Tools in our chuck rest on an adjustable stop, which also leads coolant to them. Zero is the floor of the tool bore; all distances run back from it. The tool's end must be settable from 0 to 10 ahead of zero with a 6 mm hex key from either end.

The body offers a 10.5 bore from 0 to 13.5, an 11 bore to 18.5, an M12x1 thread to 37.5, then a 14 passage. A snap ring of 1 mm wire sits in the passage at 50.3 and is fitted after the stop. The stop enters from the rear.

Coolant at 80 bar comes either along the passage or through two 3 mm radial holes at 16.4. It must reach the tool by both routes at every setting, and not leak past the front. The seal is a bought O-ring, 8 x 1.5, which should also keep the setting. Coolant thrust is up to 0.7 kN. Quantity: 3,000 a year.

Everything passes through the centre, so the stop is a tube: 50 long, with a 6.1 bore and a hex socket 8 deep at each end. It is turned from 42CrMo4, broached, hardened and blackened. The through bore gives the broach its chip room.

A rear flange, 13.8 across and 2.5 thick, runs in the 14 passage. It meets the snap ring at one end and the passage's shoulder after exactly 10 of travel.

The M12x1 thread is followed by a 9 mm waist, 16.5 long. The radial holes face this waist at every setting, and a 4 mm cross port leads their coolant inside.

The 10.4 head carries the O-ring in a groove with a floor of 8. The 10.5 bore squeezes the 1.5 cord to 1.25, enough to seal and to hold the setting by friction. The groove is near the head's rear but stays in the bore at both ends of travel. The wall under it is 0.95, the thinnest in the part.

CAD program (build123d, mm):

```python
"""Depth stop. z runs forward from its rear end, which lies 50 behind the floor of the tool bore at the rearmost setting."""

from build123d import *

EDGE = 0.5
BREAK = 0.3
STOP_M = 12
STOP_L = 50
STOP_HEX = 6.1
STOP_SOCKET = 8
STOP_FLANGE_D, STOP_FLANGE_L, RELIEF_D, RELIEF_W = 13.8, 2.5, 10.4, 2
WAIST_D, WAIST_Z, HEAD_Z, PORT_D, PORT_Z = 9, 19.5, 36, 4, 29
O_RING_D, CORD, O_RING_GROOVE_W, O_RING_Z = 8, 1.5, 2, 38.2
GUIDE_D = 10.5
HEAD_D = GUIDE_D - 0.1


def corners(sketch, *places):
    return [sketch.vertices().sort_by_distance((d / 2, z, 0))[0] for d, z in places]


def half_section(*points):
    """A polygon of (diameter, z) corners."""
    return [(d / 2, z) for d, z in points]


with BuildPart() as stop:
    relief_end = STOP_FLANGE_L + RELIEF_W
    with BuildSketch(Plane.XZ) as outline:
        Polygon(half_section(
            (STOP_HEX, 0), (STOP_FLANGE_D, 0), (STOP_FLANGE_D, STOP_FLANGE_L), (RELIEF_D, STOP_FLANGE_L), (RELIEF_D, relief_end),
            (STOP_M, relief_end), (STOP_M, WAIST_Z - (STOP_M - WAIST_D) / 2), (WAIST_D, WAIST_Z), (WAIST_D, HEAD_Z),
            (HEAD_D, HEAD_Z), (HEAD_D, STOP_L), (STOP_HEX, STOP_L)), align=None)
        chamfer(corners(outline, (HEAD_D, STOP_L)), EDGE)
        chamfer(corners(outline, (STOP_FLANGE_D, 0)), BREAK)
        with Locations((O_RING_D / 2, O_RING_Z)):
            Rectangle(CORD, O_RING_GROOVE_W, align=(Align.MIN, Align.CENTER), mode=Mode.SUBTRACT)
    revolve(axis=Axis.Z)
    with BuildSketch(Plane.XY, Plane.XY.offset(STOP_L - STOP_SOCKET)):
        RegularPolygon(STOP_HEX / 2, 6, major_radius=False)
    extrude(amount=STOP_SOCKET, mode=Mode.SUBTRACT)
    # Coolant from the body's radial holes flows round the waist and in through this port
    with Locations(Plane.YZ.shift_origin((0, 0, PORT_Z))):
        Hole(PORT_D / 2)

result = stop.part
```
